We need the cross piece that holds the tops of two suspension springs in a spraying cart. It spans the frame's two side members, which are 40 × 40 mm 304 stainless tubes. Their inner faces lie 197 mm either side of the centre plane, and their top and bottom faces 270 and 230 mm above the floor.

Two vertical M12 rods pass through it, 146 mm either side of centre. Each runs in a clamp sleeve, 18 mm outside and 40 mm long, that becomes part of this piece. A nut pulls down on the sleeve's top, and a 20 mm tube and a flat spring seat of 62 mm bear from below. Both faces must stay flat there.

Each spring pushes up with 560 N, and with 1.4 kN when the suspension hits its stop. The air is wet and carries fertiliser. 60 a year.

The piece is a short beam with two upward loads near its ends. I take 40 × 40 × 3 mm 304 tube, 394 mm long, so that it fills the gap and sits flush with the side members. It welds to them without a change of metal.

The rods' nuts would squash a hollow tube, so each sleeve passes through both walls in an 18.2 mm hole. The hole's outer rims have a 2 mm chamfer. The weld lies in that groove and can be dressed flush, which leaves nut and spring seat a flat face.

The holes are the weak section. At 51 mm from the end, 1.4 kN gives 71 N m. With 18.2 mm missing from top and bottom walls the section modulus is about 2,900 mm³, so the stress is 25 MPa even if the welded sleeve adds nothing.

The tube is sawn to length and drilled in a jig, which sets the rods' spacing.

With its ends and both sleeves welded all round, a tube without a vent is shut, and the hot air in it blows out through the last weld, at the welder. So this one has a 5 mm hole through the bottom wall at mid-length, which stays open and also drains it. That hole takes far less from the section than the sleeves' holes do.

The model, in OpenSCAD:

```openscad
// Rod member. x runs across the cart and z up; the origin is the tube's centre, on the centre plane and 250 mm above the floor.

$fn = 96;
eps = 0.01;

SIDES = [1, -1];  // left, right
TUBE = 40;
TUBE_WALL = 3;
TUBE_R = 5;
FRAME_Y = 237;  // outer face
INNER_Y = FRAME_Y - TUBE;
CRUSH_TUBE = [18, 13];  // welded through a tube where a bolt is drawn tight
VENT = 5;  // lets the air out of a tube that is welded shut
ROD_Y = 146;

FACE = TUBE / 2;
CRUSH_HOLE = CRUSH_TUBE[0] + 0.2;
WELD_CHAMFER = 2;

module rounded_square(w, r) {
    offset(r = r) square(w - 2 * r, center = true);
}

module box_section(w, wall, r) {
    difference() {
        rounded_square(w, r);
        rounded_square(w - 2 * wall, r - wall);
    }
}

// the crush tubes' welds are dressed flush
module crush_hole() {
    r = CRUSH_HOLE / 2;
    rim = r + WELD_CHAMFER + eps;
    rotate_extrude()
        polygon([
            [0, -FACE - eps],
            [rim, -FACE - eps],
            [r, -FACE + WELD_CHAMFER],
            [r, FACE - WELD_CHAMFER],
            [rim, FACE + eps],
            [0, FACE + eps]
        ]);
}

difference() {
    rotate([90, 0, 90])
        linear_extrude(height = 2 * INNER_Y, center = true)
            box_section(TUBE, TUBE_WALL, TUBE_R);

    for (s = SIDES)
        translate([s * ROD_Y, 0, 0])
            crush_hole();

    translate([0, 0, -FACE - eps])
        cylinder(d = VENT, h = TUBE_WALL + 2 * eps);
}
```
